Between a spectrophotometer's exit slit and its sample chamber, this part carries the beam and holds a lens 12 mm across and 3 mm thick, with the lens's flat face 55.5 mm from the slit and at least 10 mm of clear opening. Measured from the slit, it is fixed in an M14 × 1 tapped hole whose outer face lies at 6.5 mm, and it passes through a rubber grommet with a 15 mm opening in the chamber's wall, whose inner face lies at 59.5 mm and is the limit of its length. It is fitted from inside the chamber, which is 88 mm wide, must let in no room light, and may be splashed with water or ethanol; the yearly need is 2,000.

The lens must sit at a set distance from the slit, in a passage closed to room light. The part is turned from drawn 6061 tube and anodised black, so the bore reflects little stray light.

A shoulder meets the tapped hole's face and fixes the length: 59.5 - 6.5 = 53 mm from there to the lens end. The threaded nose is 5.5 mm long and stops 1 mm short of the slit. A relief 1.5 mm long behind the thread lets the shoulder seat fully; the wall there is still (12.6 - 10) / 2 = 1.3 mm.

The 16 mm body squeezes the 15 mm grommet by 0.5 mm all round, which shuts out light. The 14 mm nose goes through first without catching, and at 58.5 mm overall the tube can be turned into line inside the chamber.

The lens pocket is 12.1 mm wide and 4 mm deep. Its floor is a ledge about 1 mm wide around the 10 mm bore, and the lens, which is glued in, lies 1 mm inside the end.

The model, in CadQuery:

```python
"""Lens tube. Z runs from the lens end, at 0, towards the slit, which lies at 59.5."""

import cadquery as cq

SHEET = 1.5
BEAM_Y = -92
CHAMBER_AT = cq.Vector(-70.5, BEAM_Y)
CHAMBER = (91, 115, 67.5)
PORT_X = CHAMBER_AT.x + CHAMBER[0] / 2
CROSS = cq.Vector(100, BEAM_Y)
SLIT_OUT = 67
EXIT = CROSS + cq.Vector(-SLIT_OUT, 0)
TUBE_D = 16
TUBE_THREAD = 14
TUBE_BORE = 10
LENS_D = 12
TUBE_X, TUBE_SEAT, TUBE_NOSE, TUBE_RELIEF = PORT_X - SHEET, EXIT - cq.Vector(6.5, 0), 5.5, 1.5  # on its seat, the nose is 1 short of the slit
TUBE_L = TUBE_SEAT.x + TUBE_NOSE - TUBE_X

tube = (
    cq.Workplane("XY")
    .circle(TUBE_D / 2)
    .extrude(TUBE_L - TUBE_NOSE)
    # thread relief
    .faces(">Z")
    .workplane()
    .circle(TUBE_THREAD / 2 - 0.7)
    .extrude(TUBE_RELIEF)
    .faces(">Z")
    .workplane()
    .circle(TUBE_THREAD / 2)
    .extrude(TUBE_NOSE - TUBE_RELIEF)
    .faces(">Z")
    .edges()
    .chamfer(0.6)
    .faces(">Z")
    .workplane()
    .hole(TUBE_BORE)
    .faces("<Z")
    .workplane()
    .hole(LENS_D + 0.1, 4)
)

result = tube
```
